This shaft carries the rotor of a magnetically levitated vacuum pump at 30,000 rpm. Distances run down from the face on which the aluminium rotor sits.

- Rotor: pilot 28.04 mm, 6 mm long; eight M6 screws on 42 mm, 8.5 kN each, reaching 10.8 mm in.
- Upper touchdown bearing: bore 60 mm, at 5 to 18 mm.
- Magnet and shrunk rings: bores about 46 mm, outside 59.7 mm, at 25 to 160 mm.
- Fixed lip: bore 42 mm, at 164 to 168 mm.
- Lower touchdown pair: bore 25 mm, at 168 to 192 mm.
- Below it a thrust disc, bore 18 mm, 11.3 mm long, and its nut, M16 × 1.5, 9.5 mm high.
- Axial sensor: face at 214 mm, reading the shaft's end from 1 mm.

While floating, the shaft clears the touchdown bearings by 0.15 mm radially and 0.2 mm axially. If the magnets fail it lands in them at full speed, dry, with 8.6 kg. 400 a year.

Everything but the rotor goes on from below, so the diameters only step down: 59.7, 46, 30, 24.7, 17.98 mm and M16. The total length of 213 mm brings the end to 1 mm from the sensor.

The 59.7 and 24.7 mm journals give the 0.15 mm play. The 30 mm collar stands 0.2 mm above the lower bearings and takes the weight in a landing. It also passes the fixed lip.

The head is 25 mm long. Its M6 threads are 16 mm deep, drilled to 19 mm, and must end inside it: on a 42 mm circle they reach 48 mm across, wider than the 46 mm part below. The 28 mm socket, 8 mm deep, takes the rotor's pilot with 0.04 mm of interference. Aluminium outgrows steel, so heat tightens it.

42CrMo4 can be nitrided. That gives 55 HRC on the faces that land dry. The M16 and M6 threads are masked for it, so they stay soft. The journals and outer seats are ground in one holding, between centres, so they run true to each other. The upper centre stands in the socket, so the socket is ground afterwards, with the shaft running on its ground journals.

Grinding between centres takes a centre hole at each end, 6.7 mm wide and 5.9 mm deep. The upper one is in the socket's floor and stays there. In the lower end itself, such a hole would take away 70% of the face that the 8 mm sensor reads. So the lower one is in 8 mm of spare length, which makes the blank 221 mm long. That length is cut off after the last grinding, so that the sensor reads a whole face. The program draws the finished shaft, without it.

CAD program (CadQuery, mm):

```python
"""Shaft, upright: z = 0 is its lower end, and the face for the rotor is on top, at 213.

Names ending in _Z are heights in the pump, where the lower end stands at SHAFT_Z.
"""

from math import dist
import cadquery as cq

EDGE = 0.5  # chamfer on turned edges
PITCH = {3: 0.5, 4: 0.7, 6: 1, 8: 1.25, 10: 1.5, 12: 1.75}
TAP_DRILL = {3: 2.5, 4: 3.3, 6: 5, 8: 6.8, 10: 8.5, 12: 10.2}
THREAD = {3: 8, 4: 10, 6: 16, 8: 12, 10: 18, 12: 24}  # depth of blind threads

HUB_Z = 322
HUB_SCREWS = (21, 22.5, 360, 8)  # radius, start, angle, count
PILOT_R = 14
PILOT_SEAT = 8
# Centre hole ISO 6411 A 3.15/6.7, in the socket's floor. Its twin is in 8 mm of spare length
# below the lower end, which is cut off after the last grinding and not drawn.
CENTRE_R, CENTRE_DRILL_R, CENTRE_CONE, CENTRE_DEPTH = 3.35, 1.575, 3.07, 5.9
ROOM_Z = 162
UPPER_BEARING, UPPER_BEARING_Z = (60, 85, 13), 304
LOWER_BEARING, LOWER_BEARING_Z = (25, 47, 12), 130
RETAINER_H, SENSOR_H, SHORT_RING, UPPER_H = 8, 8, 6, 22
RETAINER_Z = UPPER_BEARING_Z - RETAINER_H
UPPER_Z = RETAINER_Z - SENSOR_H - SHORT_RING - UPPER_H
TOUCH, TOUCH_AXIAL = 0.15, 0.2  # play in the touchdown bearings
JOURNAL_R, SHAFT_R, TARGET_H, OVERHANG = UPPER_BEARING[0] / 2 - TOUCH, 23, 14, 1
HEAD_Z = UPPER_Z + UPPER_H + OVERHANG + TARGET_H
SHAFT_Z = 109
COLLAR_R = 15
SEAT_R = 9
NUT_D = 16
THRUST_Z = 118.5
PAIR_TOP_Z = LOWER_BEARING_Z + 2 * LOWER_BEARING[2]


def lowered(z, *points):
    return [(p[0], p[1] - z, *p[2:]) for p in points]


# radius, height and, where it is not the usual one, the size of the chamfer
SECTION = lowered(
    SHAFT_Z,
    (0, SHAFT_Z),
    (NUT_D / 2, SHAFT_Z, 1),
    (NUT_D / 2, THRUST_Z + 3),
    (SEAT_R - 0.01, THRUST_Z + 3, 0.3),
    (SEAT_R - 0.01, LOWER_BEARING_Z - TOUCH_AXIAL),
    (LOWER_BEARING[0] / 2 - TOUCH, LOWER_BEARING_Z - TOUCH_AXIAL),
    (LOWER_BEARING[0] / 2 - TOUCH, PAIR_TOP_Z + TOUCH_AXIAL),
    (COLLAR_R, PAIR_TOP_Z + TOUCH_AXIAL),
    (COLLAR_R, ROOM_Z - 1),
    (SHAFT_R, ROOM_Z - 1, 1),
    (SHAFT_R, HEAD_Z),
    (JOURNAL_R, HEAD_Z),
    (JOURNAL_R, HUB_Z),
    (PILOT_R, HUB_Z),
    (PILOT_R, HUB_Z - PILOT_SEAT),
    (CENTRE_R, HUB_Z - PILOT_SEAT),
    (CENTRE_DRILL_R, HUB_Z - PILOT_SEAT - CENTRE_CONE),
    (CENTRE_DRILL_R, HUB_Z - PILOT_SEAT - CENTRE_DEPTH),
    (0, HUB_Z - PILOT_SEAT - CENTRE_DEPTH),
)


def chamfered(section):
    """The section's points, with its square outer corners broken."""
    points = []
    for a, b, c in zip(section[-1:] + section[:-1], section, section[1:] + section[:1]):
        back, on = [[(p[k] - b[k]) / dist(p[:2], b[:2]) for k in (0, 1)] for p in (a, c)]
        square = b[0] > 0 and on[0] * back[1] - on[1] * back[0] > 0.999
        size = b[2] if len(b) > 2 else EDGE * square
        points += [(b[0] + size * way[0], b[1] + size * way[1]) for way in (back, on)] if size else [b[:2]]
    return points


def tapped(body, places, d):
    """Blind threads in the top face, drilled three pitches deeper."""
    depth = THREAD[d]
    return (
        body
        .faces(">Z").workplane().polarArray(*places).hole(d, depth)
        .faces(">Z").workplane().polarArray(*places).hole(TAP_DRILL[d], depth + 3 * PITCH[d])
    )


shaft = cq.Workplane("XZ").polyline(chamfered(SECTION)).close().revolve(360, (0, 0, 0), (0, 1, 0))
shaft = tapped(shaft, HUB_SCREWS, 6)

result = shaft
```
